The flight controller of a four-rotor drone holds gyroscopes and accelerometers. Between it and the airframe goes one part that keeps rotor vibration away from them.

- The controller is 72 x 54 mm underneath and weighs 85 g. It is bonded on.
- Below is a flat aluminium plate with an opening of 40 x 22 mm with corners of 10.5 mm radius, centred under the controller. The part is bonded to it.
- The controller's underside is 3 mm above the plate.
- The rotors turn at 1900 rpm, in hover with the spray tank empty, to 3600 rpm at full thrust, so shaking starts at about 32 Hz.
- The controller must not tilt or creep out of line.
- Dry place under a cover, 0 to 40 °C.
- 300 a year.

The controller weighs only 85 g, so whatever carries it must be very soft to give at all under it. Foam that fills the given 3 mm isn't soft enough. Even a very soft grade, with a modulus of about 0.05 N/mm², cut to a frame of 2260 mm², makes a spring of 0.05 x 2260 / 3 = 38 N/mm, on which 85 g swings at about 106 Hz. Such a pad only holds back shaking above some 150 Hz. The rotors' own, at 32 to 60 Hz, comes through up to half as strong again.

So the controller stands on four bought silicone ball mounts of about 0.2 N/mm each. This part is the frame that holds them, and it is made twice: one is bonded to the plate, and the other, turned over, to the controller. Frames and mounts are put together first and go in as one unit. The frame is routed from 3 mm glass-fibre laminate, and needs no mould.

The frame is 66 x 48 mm, 3 mm inside the controller's edge all round, so nothing sticks out to be caught or peeled. A window of 42 x 24 mm in the middle clears the plate's opening by 1 mm on each side, so the whole frame has metal under it.

The window also takes off over a quarter of the weight. The mounts sit near the corners, 27 mm out from the middle lengthwise and 18 mm across, where they resist tilting best. Each mount's neck goes through a 5 mm hole, and its head lies in a pocket 9 mm wide and 1.5 mm deep on the bonded side, so the frame still beds flat. Rounded corners keep the bond from starting to peel there.

The upper frame adds 12 g to the controller. On the four mounts these 97 g swing at about 14.5 Hz, and about a quarter of the shaking at 32 Hz gets through. The mounts sag 1.2 mm under the weight.

Two frames of 3 mm with 9 mm of mount between them need a gap of 15 mm, and don't fit in the given 3 mm. So I ask the designer who places the controller to raise it by 12 mm, and to lengthen its leads to suit. Over 30 mm then stays free between it and the cover.

Mounts this soft also give way to the controller's five leads. With the mounts 27 mm out from the middle, a lead that pushes up or down with 0.5 N at the controller's end tilts it by about 1.8°. So the leads must hang in loose loops, which also keeps them from carrying the shaking past the mounts. Tilt and shaking on the mounts still have to be measured, with the leads plugged in and the rotors running.

The part in CadQuery (millimetres):

```python
"""Damping pad: one of two equal frames, with four soft ball mounts between them. z = 0 is the bonded side."""

import cadquery as cq

WINDOW_R = 22
PILOT_SIZE = (72, 54, 18)
PILOT_PAD = 3  # thickness of one frame
MOUNTS = [(x, y) for x in (-27, 27) for y in (-18, 18)]
MOUNT_NECK, MOUNT_HEAD, HEAD_ROOM = 5, 9, 1.5  # hole for a mount's neck, and the pocket for its head


def window_radius(width, length):
    return min(WINDOW_R, min(width, length) / 2 - 0.5)


def window(width, length):
    return (
        cq.Workplane("XY")
        .rect(width, length)
        .extrude(PILOT_PAD)
        .edges("|Z")
        .fillet(window_radius(width, length))
    )


pad = (
    cq.Workplane("XY")
    .rect(PILOT_SIZE[0] - 6, PILOT_SIZE[1] - 6)
    .extrude(PILOT_PAD)
    .edges("|Z")
    .fillet(4)
    .cut(window(PILOT_SIZE[0] - 30, PILOT_SIZE[1] - 30))
    .faces("<Z")
    .workplane(origin=(0, 0, 0))
    .pushPoints(MOUNTS)
    .cboreHole(MOUNT_NECK, MOUNT_HEAD, HEAD_ROOM)
)

result = pad
```
